Four of these per robot, 80 a year: the journals on which two lifting links turn. Each stands on the outer face of a 5 mm cheek plate, our datum, over a 6.1 mm hole for an M6 screw with its nut behind.

The link's plastic bush is 10.05 mm in bore and 8 mm wide, in a 14 mm eye. Its 3 mm flange faces the cheek, so the 5 mm link has its middle 6 mm from the cheek. It needs 0.5 mm of free play on each side, however hard the screw is tightened, and the link must not come off over the end. The screw is 25 mm long.

The links swing some 20° whenever the brushes are raised. A bad knock on the brush head can put 1.05 kN on one journal, square to its axis. Water and grit get everywhere, and nobody will grease it.

The screw has to be tight and the link free, so the sleeve takes the clamping and the bush never feels it. Its journal is 9 mm long, the bush's 8 mm plus the play. Tightening the screw presses the sleeve's end on the cheek and nothing else.

The journal is 9.96 mm across, 0.09 mm loose in the bush. With a 6.1 mm bore, the wall is 1.9 mm. A 1.05 kN knock in the middle of the link, 6 mm out, gives 6.3 N·m at the cheek. There the chamfer on the sleeve's end leaves a ring only 9.36 mm across, and the knock puts 95 MPa on it. The screw, tightened to 6 N·m, clamps with some 5 kN and adds 126 MPa. That makes about 220 MPa, more than the 205 MPa at which 304 yields, and the cheek's 5052 aluminium yields at some 190 MPa. So the sleeve as drawn does not stand a bad knock: its end and the cheek give a little, and the screw slackens. The chamfer must shrink to an edge broken by 0.1 mm, and the screw be tightened to 5 N·m, with a torque wrench. Then the knock makes 82 MPa and the clamping 91 MPa, 173 MPa in all, which both metals bear. Stainless also stays smooth in the wet, which the dry plastic bush needs.

A collar, 18 mm across and 2 mm thick, closes the outer end. It is wider than the 14 mm eye, so the link stays on even if the bush wears away. Collar and journal are turned from one bar in one chucking and parted off. The whole is 11 mm long, which leaves the screw 9 mm for the nut.

The model, in OpenSCAD:

```openscad
// Pivot sleeve. Its screw clamps it to the cheek, and the link turns on it.
// z = 0 is the collar's outer face; the end at z = 11 stands on the cheek.

$fn = 96;

PIVOT_D = 10;
LINK_BUSH_H = 8;
LINK_PLAY = 0.5;
PIVOT_HOLE = 6.1;
PIVOT_COLLAR = 2;
PIVOT_LENGTH = LINK_BUSH_H + 2 * LINK_PLAY;

module flanged_bush(bore, seat, flange_d, flange, length) {
    rotate_extrude()
        polygon([
            [bore / 2, 0],
            [flange_d / 2, 0],
            [flange_d / 2, flange],
            [seat / 2, flange],
            [seat / 2, length - 0.6],
            [seat / 2 - 0.3, length],
            [bore / 2, length]
        ]);
}

flanged_bush(PIVOT_HOLE, PIVOT_D - 0.04, 18, PIVOT_COLLAR, PIVOT_COLLAR + PIVOT_LENGTH);
```
